Please design the plate that rides on a ball guide and carries an air stapler to the work. Datum: centre of the guide block's top face; x is the feed, y to the rear.

- Guide block: 84 × 70 mm, M8 threads at x ±22.5, y ±28.5.
- Drive lug, stainless, 10 mm thick, to be joined on at x -40 to -30, y 36 to 86. The cylinder pushes it along y 66, 15 mm below the datum.
- Stapler: M4 screws at (44, 18.3), (59.5, 18.3), (39.5, 32.5); M5 at (47, 121), (67, 121).
- A sensing valve's upright, stainless, 52 × 8 mm at its foot, to be welded on, centred at x 76, y -34.

The cylinder gives 754 N out and 633 N back. The work answers at the stapler's nose, 30 mm up. A later tool may weigh 5 kg. No flakes of paint may get into the greased guide. Five a year.

The lug decides the thickness. Its push acts below the plate and bends it where the two join. I let the lug into a notch, so that 42 mm of its width backs onto the plate's edge, which takes the forward push directly. The bending still pulls the top of the joint open, and the return stroke pulls at its underside, so the plate's edge, which is drawn square, must be bevelled there before it is welded from above through the full 5 mm. In 5 mm sheet the stress there is 754 × 17.5 / (42 × 5² / 6) = 75 MPa. In 3 mm it would be about 197 MPa, close to the yield of 304.

The outline follows the load: a broad part over the block, and an arm running back to y 140 for the stapler's far screws, with a slanted side towards the lug. Its free corners are rounded.

The block's screws get 9 mm clearance holes. The stapler's M4 and M5 holes are tapped straight into the plate, which saves nuts underneath.

Stainless 304 needs no paint and welds to the lug. The plate is laser cut, bevelled along the lug's 42 mm, drilled and tapped.

The part in build123d (millimetres):

```python
"""Carriage plate."""

import math
from collections import namedtuple
from build123d import *

RIGHT = (1, 0, 0)
REAR = (0, 1, 0)
UP = (0, 0, 1)
DOWN = (0, 0, -1)
BOTH = (-1, 1)
CUT = Mode.SUBTRACT
G18, G14 = 9.73, 13.16  # ISO 228 ports G1/8 and G1/4
PITCH = {3: 0.5, 4: 0.7, 5: 0.8, 6: 1, 8: 1.25, 10: 1.5, 12: 1.25, G18: 0.907, G14: 1.337}  # M12 has the fine pitch
CORE = {3: 2.5, 4: 3.3, 5: 4.2, 6: 5, 8: 6.8, 10: 8.5, G18: 8.8, G14: 11.8}
CLEAR = {3: 3.4, 4: 4.5, 5: 5.5, 6: 6.6, 8: 9, 10: 11, 12: 13}
DRILL_POINT = 118
RAIL_Y = -150
BLOCK_X = 166
BLOCK_SCREWS = [(a * 22.5, b * 28.5) for a in BOTH for b in BOTH]  # size 25 flanged block, ISO 12090
CARRIAGE_T = 5
CARRIAGE_FRONT, LUG_X, LUG_T = -38, -40, 10
CARRIAGE_OUTLINE = [(-44, CARRIAGE_FRONT, 5), (104, CARRIAGE_FRONT, 2), (104, 0, 5), (86, 18, 5), (86, 140, 5), (30, 140, 5), (-14, 78, 5), (LUG_X + LUG_T, 78), (LUG_X + LUG_T, 36), (-44, 36, 2)]
GUN_X = 157
GUN_Y = -158
TAB_Y = 129
WEB_SCREWS = [(53, 26.3), (68.5, 26.3), (48.5, 40.5)]
TAB_SCREWS = [(56, TAB_Y), (76, TAB_Y)]
Drilled = namedtuple("Drilled", "at way d depth core fit flat sink", defaults=(0, False, False, 0))


def tapped(at, way, d, depth, core=0):
    """A thread; the tap drill runs two pitches further, or to the depth core."""
    return Drilled(at, way, d, depth, core or depth + 2 * PITCH[d])


def tapped_through(at, way, d, wall):
    return tapped(at, way, d, wall + 2 * PITCH[d], wall + 2 * PITCH[d] + 0.2)


CARRIAGE_PLATE_HOLES = [tapped_through((GUN_X - BLOCK_X + x, GUN_Y - RAIL_Y + y, CARRIAGE_T), DOWN, d, CARRIAGE_T) for d, screws in ((4, WEB_SCREWS), (5, TAB_SCREWS)) for x, y in screws]


def aim(at, way=UP, toward=None):
    """A place whose z points along way and whose x points along toward."""
    return Location(Plane(at, toward or (REAR if abs(way[0]) > 0.9 else RIGHT), way))


def outline(corners):
    """A sketch through corners (x, y) or (x, y, radius)."""
    with BuildSketch() as sketch:
        with BuildLine():
            Polyline(*[c[:2] for c in corners], close=True)
        make_face()
        for x, y, radius in (c for c in corners if len(c) > 2 and c[2]):
            fillet(sketch.vertices().sort_by_distance((x, y, 0))[0], radius)
    return sketch.sketch


def prism(corners, axis, start, end, mode=Mode.ADD):
    """An outline in (y, z), (x, z) or (x, y), extruded along "x", "y" or "z"."""
    plane, way = {"x": (Plane.YZ.offset(start), RIGHT), "y": (Plane.XZ.offset(-start), REAR), "z": (Plane.XY.offset(start), UP)}[axis]
    extrude(plane * outline(corners), amount=end - start, dir=way, mode=mode)


def drill(holes):
    for hole in holes:
        small, deep = (CORE[hole.d], hole.core) if hole.core else (hole.d, hole.depth)
        corners = [(0, 0), (hole.sink / 2, 0), (hole.d / 2, (hole.sink - hole.d) / 2)] if hole.sink else [(0, 0), (hole.d / 2, 0)]
        corners += [(hole.d / 2, hole.depth)] + [(small / 2, hole.depth), (small / 2, deep)] * bool(hole.core)
        corners += [(0, deep + (0 if hole.flat else small / 2 / math.tan(math.radians(DRILL_POINT / 2))))]
        revolve(aim(hole.at, hole.way) * Rot(90, 0, 0) * outline(corners), Axis(hole.at, hole.way), mode=CUT)


with BuildPart() as plate:
    prism(CARRIAGE_OUTLINE, "z", 0, CARRIAGE_T)
    with Locations(*BLOCK_SCREWS):
        Hole(CLEAR[8] / 2)
    drill(CARRIAGE_PLATE_HOLES)

result = plate.part
```
